Elevators and ailerons on a light aircraft are to be one and the same moving trailing edge, 80 a year. Each fills an opening 902 mm long; from the hinge line, which runs along the wing's upper face, the wing is 6.9 mm thick and tapers to its rear edge 27.7 mm behind, with a flat underside and a top sloping at 11.5°. The fixed wing ends in an upright face 0.3 mm ahead of the hinge line. A 14 mm wide cloth tape on the upper face is the hinge, and the surface must swing 20° up and down. A horn 2 mm thick stands in it at mid-length, from 7 to 17 mm behind the hinge line, and is pushed with up to 50 N at 15 mm below; the air load is about 6 N.

This is a long, thin wedge with little load, and its section never changes. Spruce is light and stiff along the grain, and a bevelled strip only has to be sawn to length, slotted and painted.

It is 900 mm long, which leaves 1 mm at each end. Behind its bevelled front the section tapers from about 6 mm to 1.2 mm at the rear edge.

The hinge is on top, so the lower front corner swings forward when the surface goes down. I bevel the front face by 24°, which clears 20° of travel with 4° to spare.

The horn's slot is 2.2 mm wide and goes right through, so the tab is glued over almost the full depth of wood. Because it stands at mid-length, only 450 mm on each side can twist away from it, and the same piece serves port and starboard.

The model, in CadQuery:

```python
"""Control surface. Elevator and aileron alike."""

import math
import cadquery as cq

BACK_ANGLE, EDGE_T = 11.5, 1.2
FLAP_CHORD = 28
FLAP_L = 900
FLAP_GAP = 0.6
FLAP_BEVEL = 24
HORN_TAB, HORN_SLOT = (7, 17), 2.2


def tan(a):
    return math.tan(math.radians(a))


FLAP_T = EDGE_T + FLAP_CHORD * tan(BACK_ANGLE)


def edge_section():
    """The trailing edge behind the hinge line; a control surface is bevelled so that it can go down."""
    y = FLAP_GAP / 2
    end = FLAP_CHORD - FLAP_GAP / 2
    top = -(y + FLAP_GAP / 2) * tan(BACK_ANGLE)
    return (
        cq.Workplane("YZ")
        .polyline([(y, top), (y + FLAP_T * tan(FLAP_BEVEL), -FLAP_T), (end, -FLAP_T), (end, EDGE_T - FLAP_T)])
        .close()
    )


def horn_slot():
    return (
        cq.Workplane("XY")
        .center(0, sum(HORN_TAB) / 2)
        .slot2D(HORN_TAB[1] - HORN_TAB[0] + HORN_SLOT, HORN_SLOT, 90)
    )


surface = edge_section().extrude(FLAP_L / 2, both=True)
surface = surface.cut(horn_slot().extrude(-FLAP_T - 1))

result = surface
```
